- Holds one lithium cell on the lower deck of a robot car; pupils change it by finger from the rim.
- Datum: deck surface under the cell's axis, midway between the contact plates; x along the cell, -y toward the rim, mm.
- Cell: 14.5 x 52; lengths of 49 to 53 must work. On its way in it passes screw heads 1.7 high.
- Contact plates at x = ±29, 0.4 thick, 12 wide, 14 high, with solder tabs down through the deck. One has a 1 mm button; the other a coil, 8.5 free, solid at 1.5.
- Two 2 mm tapping screws from below at (±32.2, -4.5), reaching 6.4 up.
- A pull ribbon, 8 x 0.2, is glued under the holder.
- Room: 10.2 behind the axis, 30 high; along it ±39 on the rim's side of y = -0.7, but ±33 behind that, where the deck is cut away for the wheels.
- Must resist flame and stay shut when the car is tipped.
- No side slides in the tool.
- 6,000 a year.

Next to a lithium cell the plastic must not feed a flame, and the clip must flex. Flame-retardant ABS does both and moulds well.

The holder is a floor, a back and two ends, open toward the rim, so nothing has to be lifted to reach the cell. Between the ends are 58.4 mm: the cell, both contact plates, the button and a coil pressed to 4.6 mm. A 49 mm cell still compresses the coil by 0.9 mm, and a 53 mm one leaves it at 3.6 mm.

Four ribs with ramps guide the cell up to 3.2 mm above the deck, clear of the screw heads. A clip 13 mm wide at its foot arches over it, with a barb that reaches 0.7 mm below the cell's top. The floor is open beneath the clip, so the core comes up through it and no slide is needed.

Bosses outside the ends have 1.6 mm pilots, 6.9 mm deep. A groove 0.2 mm deep under the floor takes the ribbon's end.

The model, in build123d:

```python
"""Cell holder. A floor, a back and two ends, open toward -y. The cell slides up the ribs and under a clip that arches over it."""

import math
from build123d import *

LEAD_IN = 0.3
DRAFT, ROOT_R = 1, 0.5  # draft of the bosses; radius between floor and back
CASTER_PILOT = 1.6
CASTER_PILOT_L = 6.9
CELL_D, CELL_L, CELL_LIFT = 14.5, 52, 3.2  # a 14500 with its protection board, high enough to pass over the base's parts
CONTACT_T = 0.4
BUTTON_H = 1
SPRING_FITTED = 4.6
HOLDER_WALL, HOLDER_H, HOLDER_FRONT, HOLDER_BACK, HOLDER_DRAFT = 1.6, 16, 8, 9, 0.5
HOLDER_RIBS_X, HOLDER_RIB_T, HOLDER_RAMP = (-23, -10, 10, 23), 1.1, 4
HOLDER_SCREW, HOLDER_BOSS_D, TAB_SLOT = (32.2, -4.5), 4.6, (1.4, 3)
CLIP_L, CLIP_BARB, CLIP_TIP, CLIP_WINDOW, CLIP_DRAFT, CELL_PLAY = 13, 0.7, 4.5, 5.2, 3, 0.05
RIBBON_X = -16.5
RIBBON_W = 8
RIBBON_T = 0.2
CELL_Z = CELL_LIFT + CELL_D / 2
HOLDER_INSIDE = CELL_L + BUTTON_H + SPRING_FITTED + 2 * CONTACT_T
UP = (Align.CENTER, Align.CENTER, Align.MIN)


def clip_window(height):
    """The room under the holder's clip, from the deck up: open below, so that the mould needs no slide."""
    with BuildPart() as room:
        with BuildSketch(Plane.XZ.offset(CLIP_WINDOW)):
            Trapezoid(CLIP_L, height, 90 - CLIP_DRAFT, align=(Align.CENTER, Align.MIN))
        extrude(amount=-CLIP_WINDOW - 2 * HOLDER_BACK)
    return room.part


lean = math.tan(math.radians(HOLDER_DRAFT))
outer = HOLDER_BACK - CELL_Z * lean
inner, barb_z = CELL_D / 2 + CELL_PLAY, CELL_D / 2 - CLIP_BARB
barb_y = math.sqrt(inner**2 - barb_z**2)
window = clip_window(CELL_Z + HOLDER_BACK)
with BuildPart(mode=Mode.PRIVATE) as clip:
    with BuildSketch(Plane.YZ):
        with Locations((0, CELL_Z)):
            Circle(outer)
            Circle(inner, mode=Mode.SUBTRACT)
            Polygon((-CLIP_TIP, barb_z + (CLIP_TIP - barb_y) * barb_y / barb_z), (-barb_y, barb_z), (0, 0), (outer + 1, 0), (outer + 1, outer + 1), (-CLIP_TIP, outer + 1),
                    align=None, mode=Mode.INTERSECT)  # its tip slopes up as a lead-in
        Polygon((inner + CELL_Z * lean, 0), (HOLDER_BACK, 0), (outer, CELL_Z), (inner, CELL_Z), align=None)
    extrude(amount=CLIP_L, both=True)
    add(window, mode=Mode.INTERSECT)
with BuildPart() as holder:
    with BuildSketch():
        with Locations((0, -HOLDER_FRONT)):
            Rectangle(HOLDER_INSIDE + 2 * HOLDER_WALL, HOLDER_FRONT + HOLDER_BACK, align=(Align.CENTER, Align.MIN))
    extrude(amount=HOLDER_H, taper=HOLDER_DRAFT)
    with BuildSketch(Plane.XY.offset(HOLDER_WALL)):
        with Locations((0, CELL_D / 2 + 2 * RIBBON_T)):
            Rectangle(HOLDER_INSIDE, 2 * CELL_D, align=(Align.CENTER, Align.MAX))
    extrude(amount=HOLDER_H, taper=-HOLDER_DRAFT, mode=Mode.SUBTRACT)
    with BuildSketch(Plane.XY.offset(CELL_Z)):  # the back ends level with the cell's axis
        Rectangle(HOLDER_INSIDE + 2 * (CELL_Z - HOLDER_WALL) * lean, 2 * CELL_D)
    extrude(amount=HOLDER_H, taper=-HOLDER_DRAFT, mode=Mode.SUBTRACT)
    fillet([edge for edge in holder.edges().filter_by(Axis.X) if math.isclose(edge.center().Z, HOLDER_WALL) and edge.center().Y > 0], ROOT_R)
    add(window, mode=Mode.SUBTRACT)
    add(clip.part)
    for x in HOLDER_RIBS_X:
        with BuildSketch(Plane.YZ.offset(x)):
            Polygon((1 - HOLDER_FRONT, HOLDER_WALL), (outer - 1, HOLDER_WALL), (outer - 1, CELL_LIFT), (HOLDER_RAMP - HOLDER_FRONT, CELL_LIFT), align=None)
        extrude(amount=HOLDER_RIB_T / 2, both=True)
    screws = [(s * HOLDER_SCREW[0], HOLDER_SCREW[1]) for s in (-1, 1)]
    with BuildSketch():
        with Locations(screws):
            Circle(HOLDER_BOSS_D / 2)
    extrude(amount=CASTER_PILOT_L + 1, taper=DRAFT)
    with Locations(screws):  # pilots for the 2 mm tapping screws from below
        Cylinder(CASTER_PILOT / 2, CASTER_PILOT_L, align=UP, mode=Mode.SUBTRACT)
        Cone(CASTER_PILOT / 2 + LEAD_IN, CASTER_PILOT / 2, LEAD_IN, align=UP, mode=Mode.SUBTRACT)
    with GridLocations(HOLDER_INSIDE - TAB_SLOT[0], 0, 2, 1):  # for the contacts' tabs
        Box(*TAB_SLOT, HOLDER_WALL, align=UP, mode=Mode.SUBTRACT)
    with Locations((RIBBON_X, 0)):  # the ribbon's end lies between floor and deck
        Box(RIBBON_W + 0.4, 2 * CELL_D, RIBBON_T, align=UP, mode=Mode.SUBTRACT)

result = holder.part
```
